- The last servo of a snake robot has nothing behind it, yet a camera tag must sit there. This part holds the tag's plate.
- Datum: the servo's output axis, which lies across the robot; x rearward, y right, z up.
- Servo: top face at z = 14.25, rear face at x = 35.25, with a 2.5 mm chamfer between them. Two M2.5 threads in the top at x = 28, y = ±6, usable for 3 mm.
- A cable socket in the top reaches back to x = 23.5 and must stay open.
- The plate, 40 mm square, clips round a seat 4 mm thick and 21 mm wide. Its legs are 10 mm long on the left and 7 mm on the right, centred 3 mm ahead of the plate's middle.
- The plate's middle may lie at most 70 mm behind the axis.
- Load: a few grams, and knocks in handling.
- Two a year, for indoor use.

With only a light plate to carry, the risk is a knock that levers the part off its two screws. A 3.2 mm foot sits on the servo from x = 24, just behind the socket, and a heel hooks down behind the rear face. The heel bears on the case when the tongue is pushed down.

From there a tongue, 23 mm wide and 4 mm thick, runs back to x = 70. Notches 1 mm deep narrow it to the 21 mm seat. They are centred at x = 53, which puts the plate's middle at x = 56, inside the limit. Their lengths of 10.4 and 7.4 mm give each leg 0.2 mm at either end and let the plate go on one way only.

It is filament-printed in PETG on its edge, so the beads follow the bend from foot to tongue. The two screw holes are drilled.

CAD program (OpenSCAD, mm):

```openscad
// Tail support. Carries the last marker plate behind the tail servo.

$fn = 96;

LEFT = -1;
RIGHT = 1;
SERVO_L = 46.5;
SERVO_W = 28.5;
SERVO_NOSE = 11.25;
SERVO_CORNER = 2.5;
SERVO_END = SERVO_L - SERVO_NOSE;
SERVO_SIDE = SERVO_W / 2;
MOUNT_REAR = 28;
MOUNT_HALF = 6;
WALL = 3.2;
LEAD_IN = 0.5;
PLAY = 0.2;
M25_CLEAR = 2.7;
CHEEK_R = 11.5;
CHEEK_T = 4;
FOOT_FRONT = 24;
RAMP_FROM = 31;
RAMP_TO = 35;
HEEL = 38.5;
HEEL_DROP = 4;
FOOT_HOLES = [-MOUNT_HALF, MOUNT_HALF];
FOOT_TOP = SERVO_SIDE + WALL;
TAIL_TOP = 21;
TAIL_END = 70;
TAIL_MARKER_X = 56;
LEG_X = -3;
NOTCH = 1;
LEG_L = [[LEFT, 10], [RIGHT, 7]];  // unlike, so that a plate goes on one way only
eps = 0.01;

// From the foot on a pitch servo, with a heel behind its rear face, up to a tongue.
module foot_profile(top, end) {
    under = top - CHEEK_T;
    polygon([
        [FOOT_FRONT, SERVO_SIDE + LEAD_IN],
        [FOOT_FRONT + LEAD_IN, SERVO_SIDE],
        [SERVO_END - SERVO_CORNER, SERVO_SIDE],
        [SERVO_END, SERVO_SIDE - SERVO_CORNER],
        [SERVO_END, SERVO_SIDE - HEEL_DROP],
        [HEEL, SERVO_SIDE - HEEL_DROP],
        [HEEL, under - 1],
        [HEEL + 1, under],
        [end - 2 * LEAD_IN, under],
        [end, under + LEAD_IN],
        [end, top],
        [RAMP_TO, top],
        [RAMP_FROM, FOOT_TOP],
        [FOOT_FRONT, FOOT_TOP]
    ]);
}

// Where the legs of a marker plate sit in a tongue's edges.
module notches(marker_x) {
    for (leg = LEG_L)
        translate([marker_x + LEG_X, leg[0] * CHEEK_R])
            square([leg[1] + 2 * PLAY, 2 * NOTCH], center = true);
}

module support() {
    difference() {
        rotate([90, 0, 0])
            linear_extrude(height = 2 * CHEEK_R, center = true)
                foot_profile(TAIL_TOP, TAIL_END);

        linear_extrude(height = TAIL_TOP + eps)
            notches(TAIL_MARKER_X);

        for (y = FOOT_HOLES)
            translate([MOUNT_REAR, y, FOOT_TOP - WALL - eps])
                cylinder(h = WALL + 2 * eps, r = M25_CLEAR / 2);
    }
}

support();
```
